Where a spray bar crosses a frame rail at right angles, a piece must sit between the two tubes and keep them square. The rail is 16 mm in diameter and runs along y at z = 0. The bar is 14 mm in diameter and runs along x at z = 20 mm. A 4 mm U-bolt goes over the bar, and its legs pass down through the rail at y = ±9 mm. A push of 50 N on the end of the spray boom puts about 150 N on this crossing, up, down or sideways. It is wetted with spray every day. Each machine has two crossings, so 200 pieces a year are needed.

Two round tubes that cross touch at a point, and a tight U-bolt would dent them there. This block gives each a cradle. Its grooves wrap 3 mm round the rail and 3 mm round the bar, which sets the right angle and spreads the clamping force. Between the tubes 5 mm of material remains.

The block is 16 x 28 x 11 mm. Its length comes from the U-bolt: 18 mm between the legs, and 5 mm beyond each. The holes are 4.7 mm, so that a slightly uneven bend still goes in.

With grooves on two faces, square to each other, it would need two set-ups on a mill or a mould. For 200 a year I sinter it from PA12 powder, which needs neither and stands up to water. The 150 N is little for a block loaded mainly in compression.

CAD program (FreeCAD, mm):

```python
"""Boom saddle. Lies between a rail (along y, at z = 0) and the tube that crosses it."""

import FreeCAD as App
import Part
from FreeCAD import Vector

CLEAR = {3: 3.4, 4: 4.5, 5: 5.5}
LEG_D = 16
RAIL_Z = 391
CRADLE_Z = 411
SADDLE_W, SADDLE_WRAP = 16, 3
U_BOLT_D = 4
BOOM_D = 14


def rod(start, way, d, length):
    """A round feature, from a point along a direction."""
    return Part.makeCylinder(d / 2, length, Vector(*start), Vector(*way))


U_BOLT_R = (BOOM_D + U_BOLT_D) / 2
upper_d = BOOM_D
bolts = (-U_BOLT_R, U_BOLT_R)

rise, length = CRADLE_Z - RAIL_Z, max(SADDLE_W, 2 * max(bolts) + 10)
low, high = LEG_D / 2 - SADDLE_WRAP, rise - upper_d / 2 + SADDLE_WRAP

saddle = Part.makeBox(SADDLE_W, length, high - low, Vector(-SADDLE_W / 2, -length / 2, low))
corners = [e for e in saddle.Edges if abs(e.Vertexes[0].Z - e.Vertexes[1].Z) > 1]
saddle = saddle.makeFillet(2, corners)

for y in bolts:
    saddle = saddle.cut(rod((0, y, low - 1), (0, 0, 1), CLEAR[4] + 0.2, high - low + 2))
saddle = saddle.cut(rod((0, -length, 0), (0, 1, 0), LEG_D, 2 * length))
saddle = saddle.cut(rod((-SADDLE_W, 0, rise), (1, 0, 0), upper_d, 2 * SADDLE_W))

result = saddle
Part.show(result)
```
